The body of a fanless servo motor holds the stator and joins both end pieces. All distances are from its front face.
- Length between end faces: 221 mm.
- Stator: 157.9 mm outside, lying from 39 to 159, entered from the front. A tongue 6.08 wide reaches radius 80.5 at 45°. Behind it are winding parts of 155 mm diameter.
- Both end pieces have spigots 161.94 x 8 with O-rings.
- Front screws: four M5 at radius 96.5, from 55°, entering 10.5. Rear screws: four M6 at radius 90, from 35°, entering 11.5.
- A 4 mm dowel at radius 90 locates each end: front 35°, rear 55°.
- M12 screw heads, 18 mm across, must pass along the outside at radius 107.5, at 45° and every 90°.
- Peak torque 111 N m; about 360 W of heat to pass on.
- Outside within 205 mm square. Yearly need: 400.

The outline is the same over the whole length, so I extrude it in 6063-T6 and machine only the ends, seats, groove and holes. It is 170 mm square with 23 mm flutes in the corners. These clear the M12 heads, and the lobes beside them hold the end screws in threads 13.5 mm deep.

The stator's seat is 158 mm, which leaves 0.05 mm all round for adhesive. It ends at 159 mm in a step down to 156 mm, so the core stops in the right place and the winding parts still pass. The wall at the flats is 6 mm there and 4 mm at the end bores. Peak torque puts only 0.024 MPa on the bond; heat is the harder load. From 20 to 100 °C, which the housing reaches at rated load, the aluminium seat grows 0.14 mm more in diameter than the steel core. So the adhesive is an epoxy cured at 110 °C: the housing shrinks onto the core and still presses on it when hot.

A broached groove, 6 mm wide, grips the stator's tongue with 0.08 mm of interference; it sets the angle and earths the core. Both ends are bored to 162 mm for the spigots, with a long taper at the mouth that spares the O-rings.

CAD program (OpenSCAD, mm):

```openscad
// Housing. z = 0 is its front face; sizes that end in _Z count from the motor's mounting face, 20 mm in front of it.

$fn = 96;
BORE_FN = 360;
eps = 0.01;

PITCH = [[5, 0.8], [6, 1]];
TAP_DRILL = [[5, 4.2], [6, 5]];
DRILL_POINT = 140;
BODY_W = 170;
FLUTE = 23;
FLUTE_R = 13;
LOBE_R = 9;
HOUSING_Z = 20;
SHIELD_Z = 241;
HOUSING_L = SHIELD_Z - HOUSING_Z;
REGISTER_D = 162;  // at both ends
REGISTER_L = 8.5;
REAR_SCREW_R = 90;
SHIELD_SCREW_ANGLE = 35;
BODY_TAP_L = 13.5;
DOWEL_SEAT = 8;
DOWEL_HOLE = 3.98;
FRONT_DOWEL_ANGLE = 35;
REAR_DOWEL_ANGLE = 55;
HOUSING_BORE = 156;
GROOVE_W = 6;  // the groove clocks and earths the stator
GROOVE_R = 80.7;
FLANGE_SCREW_R = 96.5;
FLANGE_SCREW_ANGLE = 55;
SHEET_T = 0.5;
SHEETS = 240;
CORE_Z = 59;
CORE_L = SHEETS * SHEET_T;
CORE_END_Z = CORE_Z + CORE_L;
STATOR_SEAT = 158;
TONGUE_ANGLE = 45;

function polar(radius, angle) = [radius * cos(angle), radius * sin(angle)];

function drill_point(d) = d / 2 / tan(DRILL_POINT / 2);

function tap_drill_depth(d, length) = length + 3 * lookup(d, PITCH);

// What a drill takes out below z = 0.
module drilled(d, depth) {
    rotate_extrude()
        polygon([[0, eps], [d / 2, eps], [d / 2, -depth], [0, -depth - drill_point(d)]]);
}

// A blind thread below z = 0.
module tapped(d, length) {
    drilled(lookup(d, TAP_DRILL), tap_drill_depth(d, length));
    translate([0, 0, -length])
        cylinder(d = d, h = length + eps);
}

// The bore that takes a spigot, from its mouth at z = 0 downward; the long lead-in spares the O-ring.
module register(bore) {
    rotate_extrude($fn = BORE_FN)
        polygon([
            [0, eps],
            [REGISTER_D / 2 + 0.6, eps],
            [REGISTER_D / 2 + 0.6, 0],
            [REGISTER_D / 2, -1.6],
            [REGISTER_D / 2, -REGISTER_L],
            [(bore + 1) / 2, -REGISTER_L],
            [(bore - 1) / 2, -REGISTER_L - 1],
            [0, -REGISTER_L - 1]
        ]);
}

// Register, screw holes and dowel hole of one end, below z = 0.
module end_cuts(bore, screw_r, screw_angle, thread, dowel_angle) {
    register(bore);
    for (k = [0 : 3])
        translate(polar(screw_r, screw_angle + k * 90))
            tapped(thread, BODY_TAP_L);
    translate(polar(REAR_SCREW_R, dowel_angle))
        drilled(DOWEL_HOLE, DOWEL_SEAT);
}

module body_outline() {
    land_w = BODY_W - 2 * FLUTE;
    offset(r = LOBE_R) offset(delta = -LOBE_R)
        offset(r = -FLUTE_R) offset(delta = FLUTE_R)
            union() {
                square([BODY_W, land_w], center = true);
                square([land_w, BODY_W], center = true);
            }
}

module housing() {
    difference() {
        linear_extrude(HOUSING_L)
            difference() {
                body_outline();
                circle(d = HOUSING_BORE, $fn = BORE_FN);
                rotate(TONGUE_ANGLE)
                    translate([0, -GROOVE_W / 2])
                        square([GROOVE_R, GROOVE_W]);
            }

        translate([0, 0, -eps])
            cylinder(d = STATOR_SEAT, h = CORE_END_Z - HOUSING_Z + eps, $fn = BORE_FN);

        mirror([0, 0, 1])
            end_cuts(STATOR_SEAT, FLANGE_SCREW_R, FLANGE_SCREW_ANGLE, 5, FRONT_DOWEL_ANGLE);

        translate([0, 0, HOUSING_L])
            end_cuts(HOUSING_BORE, REAR_SCREW_R, SHIELD_SCREW_ANGLE, 6, REAR_DOWEL_ANGLE);
    }
}

housing();
```
